- End stop at the top of a robot's vertical shaft, and the place where users fix their hose carrier.
- Datum: the shaft's upper end face and axis.
- Shaft: Ø20, with an M20 x 1 thread over its last 12 mm. Two slots on opposite sides, 4.1 mm wide and 1.5 mm deep, are centred 5 mm below the end, for locking.
- Hose carrier: two M4 threads, 31 mm apart across the axis, open from above.
- Its underside lands on a rubber ring, 36 mm outside and 22 mm inside.
- On its way down it enters a 42 mm opening. At the bottom of the stroke its top lies 38 mm below the rim, so the hose carrier must pass the opening too.
- A falling load strikes with an estimated 13 kN.
- Exposed to hands and cleaning. The robot runs behind a guard. 1,500 a year.

Set screws alone would not hold 13 kN, so the collar is threaded M20 x 1 onto the shaft and the thread takes the blow. At 10 mm thick, counting half the thread's cylinder as metal, the shear is 13,000/(0.5 × π × 20 × 9.7) = 43 MPa. That is low for stainless 303, which also turns well and needs no coating where hands reach it.

The outside is 40 mm, so it covers the whole rubber ring and passes the 42 mm opening with 1 mm all round. Going down, it can shear a finger against the opening's rim. The guard keeps hands away while the robot runs; before the brakes are released by hand, the shaft must be propped up and fingers kept off the rim.

Both rims have 1 mm chamfers, but the flats cut them away: at the middle of each flat nothing is left of them, above and below, and hands would meet a sharp edge. So these four edges have 0.5 mm chamfers of their own. That leaves the underside 37 mm across the flats, which still covers the 36 mm rubber ring.

Two radial M4 holes at mid-height meet the shaft's slots, 5 mm below its end. Their set screws only keep the collar from unscrewing. Flats 38 mm apart give those holes a square entry, and 10 mm screws end 0.5 mm below them. The hose carrier's two M4 holes go right through, a quarter turn from the set screws, so the holes do not meet.

The model, in CadQuery:

```python
"""Top collar. z = 0 is its upper face, level with the shaft's end, and z points down the shaft, so the lead-in is at the bottom. The thread takes a falling load, 13 kN at 43 MPa of shear; the set screws only lock it."""

import cadquery as cq

SMALL_LEAD_IN = 0.3
SHAFT_D = 20
COLLAR_D, COLLAR_THICK, COLLAR_FLAT, COLLAR_HOLES, COLLAR_EDGE = 40, 10, 19, 31, 1
FLAT_EDGE = 0.5  # chamfers of the flats, which cut away those of the rims

# both flats, with their chamfers
flats = (
    cq.Workplane("XY")
    .box(2 * COLLAR_FLAT, 2 * COLLAR_D, COLLAR_THICK, centered=(True, True, False))
    .edges("|Y")
    .chamfer(FLAT_EDGE)
)

cross_hole = (
    cq.Workplane("YZ", origin=(0, 0, COLLAR_THICK / 2))
    .circle(4 / 2)
    .extrude(COLLAR_D, both=True)
)

stop = (
    cq.Workplane("XY")
    .circle(COLLAR_D / 2)
    .extrude(COLLAR_THICK)
    .edges("%CIRCLE")
    .chamfer(COLLAR_EDGE)
    .faces(">Z")
    .workplane(origin=(0, 0, COLLAR_THICK))
    .hole(SHAFT_D)
    .faces(">Z")
    .edges(cq.selectors.RadiusNthSelector(0))
    .chamfer(SMALL_LEAD_IN)
    .intersect(flats)
    .faces(">Z")
    .workplane(origin=(0, 0, COLLAR_THICK))
    .polarArray(COLLAR_HOLES / 2, 90, 360, 2)
    .hole(4)
    .cut(cross_hole)
)

result = stop
```
